- Connects a garden hose's quick coupling to a lawn sprinkler.
- Datum: the flat face that presses on a hose washer.
- Sprinkler side: G 3/4 female nut (26.44 mm), whose mouth lies 10.7 mm beyond the datum. The washer is 25 mm outside, 15 mm inside. Its filter dome, up to 15 mm across, reaches 6.3 mm into this part.
- Hose side: half-inch coupling with a 16.0 mm bore. It grips behind a collar of 15.5 to 15.9 mm, in a neck about 12.6 mm across, and covers 12 mm from the collar's back to the tip. It seals on an 11.5 x 2.5 O-ring carried by this part.
- Water: 25 L/min at 4 bar; must hold 8 bar.
- The hose may pull 50 N sideways, 80 mm from the datum.
- Left outdoors. 200,000 a year.

The neck and the O-ring groove are undercuts along the axis, so the mould is split lengthwise, with a core from each end. The material is ABS, in a black grade stabilised against sunlight, since plain ABS turns brittle outdoors. The parting line crosses the groove, which must therefore be kept free of flash. The same mould halves form the G 3/4 thread, which the model leaves plain. It is 12 mm long, so it reaches past the nut's mouth at 10.7 mm.

The mouth is 19 mm wide and clears the filter dome. The bore then narrows to 8.2 mm, where 25 L/min runs at about 8 m/s. A wider bore would thin the neck, which is the weak place: 50 N on a 60 mm lever gives 3,000 Nmm, and the 12.6 mm neck sees about 20 MPa. A large fillet leads into it.

The collar is 15.8 mm across. The groove's floor is 11.7 mm, so a 16 mm coupling bore squeezes the 2.5 mm cord by 14%.

The model, in CadQuery:

```python
"""Hose adapter."""

import cadquery as cq

HOSE_THREAD = (26.44, 1.814)  # G 3/4
ADAPTER_L = 37
ADAPTER_THREAD_L = 12
NIPPLE_D = 15.8
NIPPLE_GROOVE = 32.3


def turned(*outline, radii=()):
    """A solid of revolution about z from (r, z) corners; radii: (corner number, radius)."""
    section = cq.Sketch().polygon([*outline, outline[0]])
    for corner, radius in radii:
        nearest = cq.selectors.NearestToPointSelector((*outline[corner], 0))
        section = section.reset().vertices(nearest).fillet(radius)
    return cq.Workplane("XZ").placeSketch(section.reset()).revolve(360, (0, 0, 0), (0, 1, 0))


def adapter_bore():
    return turned((0, 0), (9.5, 0), (9.35, 8), (7.5, 12.5), (6.9, 16), (4.6, 18.7), (4.1, 22), (4.25, ADAPTER_L), (0, ADAPTER_L))


major, r, g = HOSE_THREAD[0] / 2, NIPPLE_D / 2, NIPPLE_GROOVE
adapter = turned(
    (0, 0), (major - 1.3, 0), (major, 1.3), (major, ADAPTER_THREAD_L - 0.6), (11.6, ADAPTER_THREAD_L + 0.2), (11.6, 13), (10.1, 13.3), (9.2, 17.5),
    (6.3, 20.5), (6.3, 24), (r, 25), (r, 27), (r - 0.15, 27.3), (r - 0.15, g - 1.6), (5.85, g - 1.5), (5.85, g + 1.5), (r - 0.15, g + 1.6), (r - 0.15, ADAPTER_L), (0, ADAPTER_L),
    radii=[(7, 0.8), (8, 3.5), (10, 0.8), (17, 1.3)],
).cut(adapter_bore())

result = adapter
```
